- Right half of the case that drives and carries a toy's leaning trunk. 60,000 a year.
- Datum: x rightward from the joint face; (y rearward, z above floor).
- Left half: screws at (-21, 177), (8, 195), (9, 178).
- Pelvis: 13.75 mm journal at (0, 135), x = 18.5 to 28; turns 70°.
- Shafts at y = -8: 2 mm, z = 196.1, to x = 8; 2 mm, z = 182.3, to x = 3; 3 mm, z = 163.9, to x = 13.
- Motor: 20.1 × 15.1, upright at y = -19.8, z = 205.1 to 230.1.
- Striker on pelvis: 5 wide, x = 4 to 17.6, radius 22.8, at -55° and -125°. Stop it; seat two 4.8 mm leaf switches at x = 11.1.
- Head slider: 10 × 3.6 at y = 19.
- Tail link: 4.9 mm eye at (11.4, 151.2), x = 29.3; 54 N.
- Trunk shell: 6.3 mm hole at (0, 195.5), in a wall that slopes outward: inner face x = 34.6 at the hole's foot, 36.8 at its top; 25 N.
- Circuit board: back at y = -31.6, lower edge at z = 214; screw at x = 16, z = 231.5.
- Lamp lens: front, z = 130 to 157, 11 wide at its foot and 15 at its top.

Everything here must keep its place relative to the gear shafts, so one ABS moulding holds it all. It draws along x. Only the board's screw hole lies across the draw and needs a side core.

The 1.8 mm shell is round below and ends at x = 27.5, just inside the pelvis. Its hip bearing is 14.05 mm across, with 0.3 mm of play for grease. The shafts sit in cored bosses of different lengths, each ending close to its gear.

A tower encloses the motor by its flats, so the can cannot turn. A slot with 0.1 mm of play on each side guides the head's slider.

Two ribs inside stop the striker at radius 18.4 to 21.4. The switches sit on pins beside them, so stop and switch keep their relation.

Outside, a 4.6 mm stud takes the tail's link. With the link about 1.8 mm from the wall, 54 × 1.8 / 9.6 = 10 MPa. A cored 6 mm peg, reaching x = 38, carries the trunk shell. Its top reaches 38 - 36.8 = 1.2 mm into the shell's sloping wall. A peg that ended at x = 36.6 would stop 0.2 mm short of it, and the standing shell would hang only on the peg's flanks. The left half's designer is asked to let its peg reach 38 mm from the joint face too, so that the shell rests on both.

The model, in CadQuery:

```python
"""Waist right. Here x runs leftward, so this half lies at x < 0. The toy is a warrior with its trunk upright, and a dinosaur with it leaned 70 degrees forward."""

from math import atan2, copysign, cos, dist, radians, sin, sqrt, tan
import cadquery as cq

WALL = 1.8
DRAFT = 0.6
LINE, LINE_DEEP = 1.2, 0.6  # panel lines
PAST, REACH = 1.5, 75  # how far a room runs past the parting, and a boss before it is trimmed to the wall
BOSS, PILOT, CLEAR, WELL, HEAD_ROOM, SEAT, SPIGOT = 4.6, 1.7, 2.6, 7.4, 4.9, 2.6, 1.2  # for 2.3 mm tapping screws
SIDE = cq.Plane.named("YZ")
FRONT = cq.Plane.named("XZ")
HIP = 135
LEAN = 70
TAIL_POST = (-7, 38)
TAIL_ASIDE = 62
FINE = 0.6
MEDIUM = 0.8
COARSE = 1
WORM_TEETH = 28
PINION = 10
SPUR = 36
LAST_PINION = 10
FIXED_TEETH = 50
WORM_PITCH_D = 6.8
WORM_CENTRES, FINE_CENTRES = (WORM_PITCH_D + WORM_TEETH * FINE) / 2, (PINION + SPUR) * FINE / 2
MEDIUM_CENTRES, COARSE_CENTRES = (PINION + SPUR) * MEDIUM / 2, (LAST_PINION + FIXED_TEETH) * COARSE / 2
MOTOR_D = 20.1
MOTOR_FLATS = 15.1
MOTOR_LONG = 25
MOTOR_BACK = 9
SHAFT = 2
AXLE = 3
RUN = 0.1
PLAY = 0.3
LEAF_BASE = (7.4, 4.4, 4.8)
LEAF_HOLES = (-2.6, -5.6)
CASE_LEVELS = [(0, 0), (10.4, 0.2), (11.8, 1.4)]
JOURNAL = 13.6
WAIST = [(28, 107, 28), (28, 205, 3), (-29.6, 205, 1), (-31, 175), (-35, 172, 1), (-35, 159), (-34, 157.5), (-34, 134.7, 15), (-14.6, 107, 28)]
WAIST_LEVELS, WAIST_HALF = [(0, 0), (19, 0.4), (27.5, 5.4)], 27.5
WAIST_SCREWS, WAIST_PEG = [(-21, 177), (8, 195), (9, 178)], (195.5, 38)  # the peg that carries the trunk: (z, reach); its top ends within the trunk's sloping wall
BELT_PLATE = [(-34, 160.4), (-36, 161.2), (-36, 169.8), (-34, 170.6)]
WAIST_LENS = [(5.5, 130, 1.5), (7.6, 157, 1.5)]
LENS_BACK = 30.6
TRAIN_Y = -8
CLUTCH_AT = (TRAIN_Y, HIP + sqrt(COARSE_CENTRES**2 - TRAIN_Y**2))
IDLER_AT = (TRAIN_Y, CLUTCH_AT[1] + MEDIUM_CENTRES)
WORM_WHEEL_AT = (TRAIN_Y, IDLER_AT[1] + FINE_CENTRES)
STEM_Y = 19
STEM_HALF = 5
STEM_THICK = 3.6
STRIKER_AT = -55
STRIKER_HALF = 2.5
STOP_SPAN = (18.4, 21.4)
SWITCH_X, SWITCH_AT, SWITCH_TILT = -11.1, (9, -8.6), 32  # the striker presses the nub 2.8 mm: the switch closes 5 degrees before the stop
BOARD_Y = -31.6
BOARD_Z = 236
BOARD_SIZE = (54, 44, 1.6)
BOARD_HOLES = [(16, -4.5), (-16, -4.5)]
SWING_CRANK = 22
SWING_X = -29.3
LINK_STUD = 4.6
SWING_ANGLE = 207


def both(half):
    """A symmetric outline from its half."""
    return [*half, *((-u, v, r) for u, v, r in reversed(half))]


def box(u0, u1, v0, v1, r=0):
    return [(u0, v0, r), (u1, v0, r), (u1, v1, r), (u0, v1, r)]


def polar(r, degrees, about=(0, 0)):
    return about[0] + r * cos(radians(degrees)), about[1] + r * sin(radians(degrees))


def shifted(points, by, closed=False):
    """The corners of a line whose edges each move to their left by their own amount."""
    points = [cq.Vector(p[0], p[1], 0) for p in points]
    ways = [(b - a).normalized() for a, b in zip(points, points[1:] + points[:closed])]
    lefts, out = [cq.Vector(-w.y, w.x, 0) for w in ways], []
    for k, p in enumerate(points):
        i, j = (k - 1, k) if closed else (max(k - 1, 0), min(k, len(ways) - 1))
        turn = ways[i].cross(ways[j]).z
        if abs(turn) < 0.2:
            move = (lefts[i] * by[i] + lefts[j] * by[j]) * (1 / (1 + ways[i].dot(ways[j])))
        else:
            move = (ways[j] * by[i] - ways[i] * by[j]) * (1 / turn)
        out.append((p.x + move.x, p.y + move.y))
    return out


def strip(line, width):
    """The outline of a band along a line."""
    return shifted(line, [width / 2] * len(line)) + shifted(line, [-width / 2] * len(line))[::-1]


def ring(at, outline, inset=0.0, h=0.0):
    """The wire of an outline, set in all round, with its corners rounded."""
    if sum(a[0] * b[1] - b[0] * a[1] for a, b in zip(outline, [*outline[1:], outline[0]])) < 0:
        outline = outline[::-1]
    n = len(outline)
    corners = [cq.Vector(u, v, h) for u, v in shifted(outline, [inset] * n, True)]
    sides = [corners[(k + 1) % n] - corners[k] for k in range(n)]
    ways = [s.normalized() for s in sides]
    turns = [atan2(ways[k - 1].cross(ways[k]).z, ways[k - 1].dot(ways[k])) for k in range(n)]
    legs = [max(p[2] - inset * copysign(1, t), 0.3) * tan(abs(t) / 2) if p[2:] and p[2] else 0 for p, t in zip(outline, turns)]
    room = [min(1, (sides[k].Length - 0.06) / max(legs[k] + legs[(k + 1) % n], 1e-9)) for k in range(n)]
    legs = [leg * min(room[k - 1], room[k]) for k, leg in enumerate(legs)]
    edges = []
    for k, corner in enumerate(corners):
        if legs[k]:
            edges.append(cq.Edge.makeTangentArc(corner - ways[k - 1] * legs[k], ways[k - 1], corner + ways[k] * legs[k]))
        edges.append(cq.Edge.makeLine(corner + ways[k] * legs[k], corners[(k + 1) % n] - ways[k] * legs[(k + 1) % n]))
    return cq.Wire.assembleEdges(edges).moved(at.location)


def lofted(wires):
    """A solid ruled through wires. Its flat facets are true planes."""
    faces = []
    for face in cq.Solid.makeLoft(wires, True).Faces():
        if face.geomType() == "BSPLINE":
            ends = [(e.startPoint(), e.endPoint()) for e in face.Edges()]
            if all(e.Length() - (b - a).Length < 1e-6 for e, (a, b) in zip(face.Edges(), ends)):
                face = cq.Face.makeFromWires(cq.Wire.assembleEdges([cq.Edge.makeLine(a, b) for a, b in ends]))
        faces.append(face)
    return cq.Solid.makeSolid(cq.Shell.makeShell(faces))


def slab(at, outline, levels, side=1, inset=0.0):
    """An outline lofted through levels (h, set in). With an inset: the room inside it, which runs past the parting."""
    if inset:
        top, edge = levels[-1]
        profile = shifted([(-e, h) for h, e in levels] + [(-edge - 10, top)], [inset] * len(levels))[:-1]
        levels = [(h, -u) for u, h in profile]
        (h0, e0), (h1, e1) = levels[:2]
        start = h0 - PAST if inset > 0 else 0
        levels[0] = (start, e0 + (e1 - e0) * (start - h0) / (h1 - h0))
    return lofted([ring(at, outline, e, side * h) for h, e in levels])


def pad(at, outline, root, tip, draft=DRAFT):
    """A rib, pad or pocket: its outline is that of its tip, and it grows toward its root."""
    if not draft:
        return cq.Solid.extrudeLinear(ring(at, outline, 0, root), [], at.zDir * (tip - root))
    return lofted([ring(at, outline, -abs(tip - root) * tan(radians(draft)), root), ring(at, outline, 0, tip)])


def post(at, place, d, root, tip, draft=DRAFT):
    """A boss, peg or cored hole: d across at its tip, growing toward its root."""
    length = abs(tip - root)
    base, way = at.toWorldCoords((*place, root)), at.zDir * copysign(1, tip - root)
    if not draft:
        return cq.Solid.makeCylinder(d / 2, length, base, way)
    return cq.Solid.makeCone(d / 2 + length * tan(radians(draft)), d / 2, length, base, way)


def add(body, *shapes):
    for shape in shapes:
        body = body.union(shape)
    return body


def cut(body, *shapes):
    for shape in shapes:
        body = body.cut(shape)
    return body


def inside(body, within, *shapes):
    """Adds ribs and bosses as far as they lie within a body."""
    return add(body, *(solid for shape in shapes for solid in shape.intersect(within).Solids()))


def score(body, at, sunk, side, *lines):
    """Sinks panel lines into a skin, down to the body "sunk"."""
    return cut(body, *(solid for line in lines for solid in pad(at, strip(line, LINE), side * 0.5, side * REACH, 0).cut(sunk).Solids()))


def wells(body, at, places, side, within, level=0):
    """Wells that lead the screws down to the bosses of the other half."""
    body = inside(body, within, *(post(at, p, WELL, level + side * REACH, level) for p in places))
    for p in places:
        body = cut(
            body,
            post(at, p, HEAD_ROOM, level + side * REACH, level + side * SEAT),
            post(at, p, BOSS + 0.2, level - side, level + side * (SPIGOT + 0.02), 0),
            post(at, p, CLEAR, level, level + side * (SEAT + 1), 0),
        )
    return body


def bearing(body, place, d, side, within, face, floor):
    """A boss that ends at face, with a hole for a steel shaft as far as floor. It is cored from outside."""
    body = inside(body, within, post(SIDE, place, d + 3, side * 30, side * face))
    return cut(
        body,
        post(SIDE, place, d + RUN / 2, side * (face - 1), side * floor, 0.5),
        post(SIDE, place, d + 0.2, side * 30, side * (floor + 1.4)),
    )


def waist_skin(side, inset=0.0):
    return slab(SIDE, WAIST, WAIST_LEVELS, side, inset)


def striker_frame(end):
    """The striker in the warrior (1) or the dinosaur (-1), as the waist sees it: x runs outward, and the stop lies at -y."""
    spin = cq.Location((0, HIP, SWITCH_X), (0, 0, 1), STRIKER_AT - LEAN * (end < 0))
    return SIDE.location * spin * cq.Location((0, 0, 0), (1, 0, 0), 90 + 90 * end)


def switch_frame(end):
    return striker_frame(end) * cq.Location((*SWITCH_AT, 0), (0, 0, 1), SWITCH_TILT)


def on_side(frame, u, v):
    return tuple((frame * cq.Location((u, v, 0))).toTuple()[0][1:])


def swing_stud():
    """On the waist, as far from the carrier's crank in the warrior as in the dinosaur."""
    warrior, dinosaur = (polar(SWING_CRANK, SWING_ANGLE - aside, TAIL_POST) for aside in (TAIL_ASIDE, 0))
    y = (dist(warrior, (SWING_X, 0))**2 - dist(dinosaur, (SWING_X, 0))**2) / (2 * (warrior[1] + dinosaur[1]))
    return y, HIP + y / tan(radians(LEAN / 2))


def board_pilot(side, mouth=1):
    x, z = BOARD_HOLES[side < 0]
    return post(FRONT, (x, BOARD_Z + z), PILOT, mouth - BOARD_Y, -BOARD_Y - 5, 0)


side = -1

motor, front = TRAIN_Y - WORM_CENTRES, WORM_WHEEL_AT[1] + MOTOR_BACK
tower, tower_levels = box(motor - 9.3, motor + 9.3, front - 2, front + MOTOR_LONG + 1.7, 2), CASE_LEVELS
guide = box(STEM_Y - STEM_HALF - 2, STEM_Y + STEM_HALF + 2, 203, 221, 1)
(lug_x, lug_z), edge, face = BOARD_HOLES[0], BOARD_Z - BOARD_SIZE[1] / 2 - 0.15, BOARD_Y + 0.2

waist = cq.Workplane(obj=waist_skin(side))
waist = add(waist, slab(SIDE, tower, tower_levels, side), pad(SIDE, guide, 0, side * 3.8))
waist = add(
    waist,
    pad(SIDE, box(face, face + 5.6, BOARD_Z + lug_z - 2.4, BOARD_Z + lug_z + 2.4, 0.8), 0, side * (lug_x + 3)),  # the board is screwed to this lug, and stands on the ledge below
    pad(SIDE, [(face - 1.8, edge - 1.4), (motor - 8, edge - 1.4), (motor - 8, edge + 1.4), (face, edge + 1.4), (face, edge), (face - 1.8, edge)], 0, side * 10),
)
waist = cut(waist, board_pilot(side))
waist = add(waist, post(SIDE, (0, WAIST_PEG[0]), 6, side * 26, side * WAIST_PEG[1]))

# belt stud
stud = cq.Plane((0, -32.2, 135), (0, 0, 1), (0, 1, 0))
stud_profile = ring(stud, [(0, 0), (3.9, 0), (3.6, side * 18.5, 3.4), (0, side * 18.5)])
waist = add(waist, cq.Solid.revolve(stud_profile, [], 360, stud.origin, stud.origin - stud.yDir))

waist = add(waist, pad(SIDE, BELT_PLATE, 0, side * 13))
waist = inside(
    waist,
    waist_skin(side, -1),
    *(pad(SIDE, strip([polar(r, a, (-12, 142)) for r in (13, 19.5)], 2.6), side * 20, side * (WAIST_HALF - 0.6), 6) for a in (140, 162, 184, 206)),
)
waist = score(waist, SIDE, waist_skin(side, LINE_DEEP), side, [(-36, 159), (-16, 159)], [(-27, 160), (-27, 171)])
waist = cut(
    waist,
    waist_skin(side, WALL),
    post(SIDE, (0, WAIST_PEG[0]), 3, side * 40, side * WAIST_HALF),
    pad(SIDE, box(motor - MOTOR_FLATS / 2 - 0.05, motor + MOTOR_FLATS / 2 + 0.05, front - 0.05, front + MOTOR_LONG + 0.05), -side, side * (MOTOR_D / 2 + 0.15)),
    pad(SIDE, box(motor - 4.6, motor + 4.6, 200, 240), -side, side * 4.6),
    pad(SIDE, box(motor - 5.2, motor + 5.2, front + 20, 240), -side, side * 7.6),
    pad(SIDE, box(motor, TRAIN_Y + 7, 200, front + 1), -side, side * 2.2),
    pad(SIDE, box(STEM_Y - STEM_HALF - 0.1, STEM_Y + STEM_HALF + 0.1, 200, 230), -side, side * (STEM_THICK / 2 + 0.1), 0),
    pad(FRONT, both([(u + 0.1, v + way * 0.1, r) for (u, v, r), way in zip(WAIST_LENS, (-1, 1))]), 25, 45, 0),
    pad(SIDE, box(-3, 3.4, 200, 210), -side, side * 20),  # for the leads
)

within = waist_skin(side, WALL / 2)
waist = inside(
    waist,
    within,
    pad(SIDE, box(0.1 - LENS_BACK, 1.5 - LENS_BACK, 149, 155), side * 28, side * 5),
    post(SIDE, (0, HIP), JOURNAL + 5, side * 30, side * 18),
)
waist = cut(waist, post(SIDE, (0, HIP), JOURNAL + 0.15 + PLAY, side * 30, side * 17))  # greased; it bears 0.2 MPa at 5 rpm
waist = bearing(waist, WORM_WHEEL_AT, SHAFT, side, within, 1.7, 8.3)
waist = bearing(waist, IDLER_AT, SHAFT, side, within, -2.1, 3.3)
waist = bearing(waist, CLUTCH_AT, AXLE, side, within, 8.2, 13.3)

waist = add(waist, post(SIDE, swing_stud(), LINK_STUD, 1 - WAIST_HALF, SWING_X - 1.9))
seat = SWITCH_X - LEAF_BASE[2] / 2
for end in (1, -1):  # the stops, and the posts and pins for the end switches
    pins = [on_side(switch_frame(end), u, 0) for u in LEAF_HOLES]
    stop = [on_side(striker_frame(end), u, v) for u, v, _ in box(*STOP_SPAN, -24, -STRIKER_HALF - 0.06)]
    waist = inside(waist, within, pad(SIDE, stop, -28, seat), *(post(SIDE, pin, 3.8, -28, seat) for pin in pins))
    waist = add(waist, *(post(SIDE, pin, 1.85, seat - 1, seat + 4.4, 0.5) for pin in pins))
waist = wells(waist, SIDE, WAIST_SCREWS, side, within)

result = waist
```
